A robot's wrist body swings in a fork. A reducer holds its left side; this piece is the pivot on the right, and a drive shaft runs through it. All distances are from the wrist's centre along the swing axis.

The wrist body has a seat at 31 mm with a 40 mm bore and six M4 threads on a 50 mm circle. Round the seat is a recess of 62 mm that opens at 43 mm. The fork's inner face is at 44 mm. The fork's ball bearing, 40 × 62 × 12 mm, covers 44 to 56 mm, and its inner ring turns with the wrist.

The 10 mm drive shaft runs in two bearings of 22 × 6 mm, at 27 to 33 and 52 to 58 mm. A seal of 19 × 7 mm at 34 to 41 mm keeps the gear grease in. The fork's bearing carries up to 1.1 kN. 150 a year.

Everything here shares one axis, so I turn it in one piece from C45. Steel also holds the press fit of the fork's bearing steady as the wrist warms up.

A 39.96 mm pilot centres it in the wrist body. The flange is 60 mm across and 7 mm thick, so the M4 heads end at 42 mm and stay 1 mm inside the recess, clear of the fork.

Outside follows a 42.5 mm shoulder for the fork's bearing and a seat of 40.01 mm, a light press because that ring turns. The 1.1 kN acts 12 mm from the flange and bends the 42.5 mm neck with only about 2 MPa.

Inside, both shaft bearings sit in 22.02 mm bores at the very ends, as far apart as the piece allows. They slide in by hand. The seal has its own 19 mm bore, and a step to 17.5 mm stops it at 41 mm.

The part in CadQuery (millimetres):

```python
"""Trunnion."""

import cadquery as cq

CLEAR = {3: 3.4, 4: 4.5, 5: 5.5, 6: 6.6, 8: 9, 10: 11, 16: 18}
TIGHT = 0.01  # interference of the ring of a bearing that turns against the load
SLIDE = 0.02  # play of its other ring, which is pushed in by hand
SLIP = 0.04  # comes off a pilot or hub that slides into an H7 bore, and half of it off a thin shaft
FORK_HALF = 44
TRUNNION_Y = -31


def steps(*rows):
    """One wall of a turned piece, from rows (diameter, from, to, chamfer at from, chamfer at to); a bore's chamfers are negative."""
    points = []
    for d, start, end, *edge in rows:
        a, b = (*edge, 0, 0)[:2]
        points += [(d / 2 - a, start)] * bool(a) + [(d / 2, start + abs(a)), (d / 2, end - abs(b))] + [(d / 2 - b, end)] * bool(b)
    return points


MITRE_BACK = 27
TRUNNION_END = 58
CROSS_SEAL_END = 41

outside = steps(
    (40 - SLIP, MITRE_BACK, -TRUNNION_Y, 0.5),
    (60, -TRUNNION_Y, 38, 0.3, 0.3),
    (42.5, 38, FORK_HALF),
    (40 + TIGHT, FORK_HALF, TRUNNION_END, 0, 0.5),
)
inside = steps(
    (22 + SLIDE, MITRE_BACK, MITRE_BACK + 6, -0.3),
    (19, MITRE_BACK + 6, CROSS_SEAL_END, -0.3),
    (17.5, CROSS_SEAL_END, TRUNNION_END - 6),
    (22 + SLIDE, TRUNNION_END - 6, TRUNNION_END, 0, -0.3),
)

trunnion = (
    cq.Workplane("XZ")
    .polyline(outside + inside[::-1])
    .close()
    .revolve(360, (0, 0, 0), (0, 1, 0))
)

holes = (
    cq.Workplane("XY", origin=(0, 0, -TRUNNION_Y))
    .polarArray(50 / 2, 30, 360, 6)
    .circle(CLEAR[4] / 2)
    .extrude(38 + TRUNNION_Y)
)

result = trunnion.cut(holes)
```
